Each end of each cylinder in an air slide needs a cover that closes it and guides the rod passing through. Depths are from the cylinder's end face.
- Cylinder: 25 H7, with a 26 mm recess to 5.3 mm and a 30 degree shoulder; a retaining ring fills 2.1 to 3.3 mm
- Rod: 13.97 mm, sliding at up to 500 mm/s; side load 107 N
- The bearing may add no play between cover and cylinder
- Air enters through an undercut, 26.2 mm across, from 14.5 to 24.5 mm, and must reach the chamber
- At the stroke's end, a 3 mm air hole in the rod is centred at 19 mm and the piston's ring stands at 21.4 mm
- Pressure 1.0 MPa, 1.5 MPa at proof: 505 N outward
- Dry air, -10 to 60 °C
- 8,000 a year

Bearing, seal and cylinder must share one axis, so pilot, bush seat and both seal grooves are turned in one chucking from 6061-T6 bar. The cover is then anodised.

The pilot is 25.02 mm, nominally a 0.02 mm press fit that leaves the bearing no play in the cylinder; the smallest pilots must not go into the largest bores. A 25.8 mm flange stops on the recess's shoulder, and the retaining ring behind it takes the 505 N.

An 18 mm seat holds a sintered bronze bush 10 mm long. At 107 N it sees 107 / (14 x 10) = 0.8 MPa. The rod seal's groove lies outboard of the bush, so the bush stays on the greased side. A 1.2 mm deep groove in the pilot takes an O-ring.

Beyond the pilot the nose drops to 22 mm, so air passes round it. Its bore opens to 19 mm, which keeps the rod's air hole partly open at the end of the stroke. At 16.5 mm long, the cover ends 1.6 mm short of the piston's ring.

The part in build123d (millimetres):

```python
"""Rod cover. z runs inward from its outer face, which lies 3.3 mm inside the cylinder's end face."""

import math
from build123d import *

EDGE = 0.5  # chamfer of the outer corners
MOUTH = 0.3  # chamfer of the holes
LEAD_IN = 30  # angle of the chamfers that seals pass
BORE = 25  # H7 once anodised; honed to Ra 0.1 before it, which leaves the seals about Ra 0.4
RECESS = 26  # takes the cover's flange and the circlip
RECESS_DEPTH = 5.3
CLIP_IN = 2  # from the end to the circlip's groove
ROD = 14
CORD_GROOVE_W = 2
CORD_GROOVE_DEPTH = 1.2
COVER_L = 16.5
COVER_PRESS = 0.02  # pressed home on its flange, so that the bearing has no play in the housing; the circlip backs it against the air
FLANGE_D = RECESS - 0.2
PILOT_D = BORE + COVER_PRESS  # anodised and with the bush in; centres the bearing in the cylinder bore itself
PILOT_TO = 11.7
NOSE_D = 22  # the port's air passes round it
GASKET_AT = 7.5
COVER_HOLE = ROD + 0.4
SEAL_AT = 1.2
SEAL_GROOVE = 18
SEAL_GROOVE_W = 3.15
BUSH_AT = 5.2
BUSH_OD = 18  # ISO 2795, in an H7 seat
BUSH_L = 10
RELIEF = 19  # keeps the rod's air hole open at the end of the stroke
BORE_CLIP = dict(t=1.2, lug=4.7, b=2.8, hole=2, groove=27.2, slot=1.3, gap=5.3)  # DIN 472 26 x 1.2
CLIP_TO = CLIP_IN + BORE_CLIP["slot"]
COVER_IN = CLIP_TO


def lead(radial):
    """Length of a seal's lead-in that rises by so much."""
    return radial / math.tan(math.radians(LEAD_IN))


def cover_outside(pilot_d=PILOT_D):
    """The cover's outline as (radius, z), from the flange to the nose."""
    flange, pilot, nose = FLANGE_D / 2, pilot_d / 2, NOSE_D / 2
    seat = RECESS_DEPTH + lead(RECESS / 2 - flange) - COVER_IN
    return [(flange - MOUTH, 0), (flange, MOUTH), (flange, seat), (pilot, seat + lead(flange - pilot)), (pilot, PILOT_TO - lead(EDGE)), (pilot - EDGE, PILOT_TO),
            (nose, PILOT_TO), (nose, COVER_L - MOUTH), (nose - MOUTH, COVER_L)]


def cover_inside(seat_d=BUSH_OD):
    """The cover's bore as (radius, z), from the nose to the flange."""
    relief, seat, lip = RELIEF / 2, seat_d / 2, COVER_HOLE / 2
    return [(relief, COVER_L), (relief, BUSH_AT + BUSH_L + lead(relief - seat)), (seat, BUSH_AT + BUSH_L), (seat, BUSH_AT), (lip, BUSH_AT), (lip, MOUTH), (lip + MOUTH, 0)]


with BuildPart() as cover:
    with BuildSketch(Plane.XZ):
        Polygon(*cover_outside(), *cover_inside(), align=None)
        with Locations((BORE / 2, GASKET_AT)):
            Rectangle(2 * CORD_GROOVE_DEPTH, CORD_GROOVE_W, mode=Mode.SUBTRACT)
        with Locations((0, SEAL_AT)):
            Rectangle(SEAL_GROOVE / 2, SEAL_GROOVE_W, align=(Align.MIN, Align.MIN), mode=Mode.SUBTRACT)
    revolve(axis=Axis.Z)

result = cover.part
```
